Our indoor quadcopter has two hard plastic propeller ducts on each side, with axes 100 mm apart. This part goes round both and must meet a flat wall before they do, from the front, the rear and the outer side.

Heights are from the arm's top face. Each duct is about 82 mm across up to 24 mm, then flares to a 90 mm lip at 28 to 29 mm. Motor wires leave each duct through a notch 9 mm wide and 5 mm high at its foot, towards the body, at 61.5 degrees to the craft's length. Clamps on the arm roots stand up to 5 mm high with their screws. On the body side, stay within 48 mm of each duct's axis, except in the gap between the two.

It should come off for replacement without solvent or scraping. We expect to use 6,000 a year.

Stretch holds it, so there is no glue to scrape. The two holes are cut to 81 mm and the ducts measure about 82 mm. A 0.8 mm lead-in at the top of each hole seats on the flare under the lip.

The part is closed-cell foam, 22.5 mm thick, and sits 3 mm above the arms. It is contour cut on a router, because a die would squeeze foam this thick and leave hollow edges.

The lip's radius is 45 mm. At the front, rear and outer side the foam reaches 47 to 48.5 mm, so it touches a flat wall first. On the body side it stays near 45 mm, where room is short. A waist about 16 mm wide ties the two rings together. Underneath, two ways 10 mm wide and 2 mm high bring the clearance up to the 5 mm notches, so the foam doesn't pinch the wires.

The model, in FreeCAD:

```python
"""Bumper. z = 0 is its underside, 3 mm above the arm's top face; y points away from the body."""

import FreeCAD as App
import Part
from FreeCAD import Vector
from math import cos, radians, sin, sqrt

MOTOR_X = 50
ARM_ANGLE = 61.5
BOSS_R = 39
NOTCH_H = 5
BUMPER_H, BUMPER_LIFT = 22.5, 3  # its top seats on the flare under the lips
BUMPER_HOLE, BUMPER_LEAD = 81, 0.8  # as cut, with a lead-in on top; it stretches 1 mm over the duct
BUMPER_RIM = [(171, 45), (160, 45), (148, 46.1), (133, 46.4), (117, 48.1), (60, 48.5), (0, 47.3), (-17, 47.2),
              (-33, 47.2), (-45, 45.5), (-58, 45.2), (-100, 45), (-157, 45.2)]
WAIST_OUTER, WAIST_INNER, BUMPER_BLEND = 2.4, -14, 4
WIRE_WAY_W, WIRE_WAY_L, WIRE_WAY_H = 10, 12, NOTCH_H - BUMPER_LIFT  # carries the duct's notch on under the foam


def polar(angle, radius, x=0, y=0):
    return Vector(x + radius * cos(radians(angle)), y + radius * sin(radians(angle)), 0)


def circle_of(start, middle, end):
    """Centre, radius and turn (1 counterclockwise, -1 clockwise) of the arc through three points."""
    circle = Part.Circle(start, middle, end)
    turn = 1 if (middle - start).cross(end - middle).z > 0 else -1
    return circle.Center, circle.Radius, turn


def blend(arc_1, arc_2, radius):
    """Start, middle and end of the fillet between two arcs that meet at a corner."""
    corner = arc_2[0]
    c1, r1, turn_1 = circle_of(*arc_1)
    c2, r2, turn_2 = circle_of(*arc_2)
    side = 1 if turn_1 * turn_2 * (c1 - corner).cross(c2 - corner).z > 0 else -1

    # the fillet's centre lies on both arcs, offset to the inside of the corner
    d1 = r1 - side * turn_1 * radius
    d2 = r2 - side * turn_2 * radius
    d = (c2 - c1).Length
    along = (c2 - c1) * (1 / d)
    across = Vector(-along.y, along.x, 0)
    if across.dot(corner - c1) < 0:
        across = across * -1
    a = (d**2 + d1**2 - d2**2) / (2 * d)
    center = c1 + along * a + across * sqrt(d1**2 - a**2)

    return (
        c1 + (center - c1).normalize() * r1,
        center + (corner - center).normalize() * radius,
        c2 + (center - c2).normalize() * r2,
    )


rim = [polar(angle, radius, MOTOR_X) for angle, radius in BUMPER_RIM]
mirrored_rim = [Vector(-p.x, p.y, 0) for p in reversed(rim)]
points = rim + [Vector(0, WAIST_INNER, 0)] + mirrored_rim + [Vector(0, WAIST_OUTER, 0)]
points.append(points[0])
arcs = [points[k : k + 3] for k in range(0, len(points) - 1, 2)]

# blends[k] is at the start of arcs[k]
blends = [blend(arcs[k - 1], arcs[k], BUMPER_BLEND) for k in range(len(arcs))]
edges = []
for k, arc in enumerate(arcs):
    next_blend = blends[(k + 1) % len(arcs)]
    edges.append(Part.Arc(*blends[k]).toShape())
    edges.append(Part.Arc(blends[k][2], arc[1], next_blend[0]).toShape())
plan = Part.Face(Part.Wire(edges))
bumper = plan.extrude(Vector(0, 0, BUMPER_H))

for x in (MOTOR_X, -MOTOR_X):
    bumper = bumper.cut(Part.makeCylinder(BUMPER_HOLE / 2, BUMPER_H + 2, Vector(x, 0, -1)))
    bumper = bumper.cut(
        Part.makeCone(
            BUMPER_HOLE / 2, BUMPER_HOLE / 2 + BUMPER_LEAD, BUMPER_LEAD, Vector(x, 0, BUMPER_H - BUMPER_LEAD)
        )
    )

for x, angle in ((MOTOR_X, ARM_ANGLE), (-MOTOR_X, 180 - ARM_ANGLE)):
    wire_way = Part.makeBox(WIRE_WAY_L, WIRE_WAY_W, WIRE_WAY_H, Vector(-WIRE_WAY_L, -WIRE_WAY_W / 2, 0))
    wire_way.Placement = App.Placement(polar(angle, -BOSS_R, x), App.Rotation(Vector(0, 0, 1), angle))
    bumper = bumper.cut(wire_way)

result = bumper
Part.show(result)
```
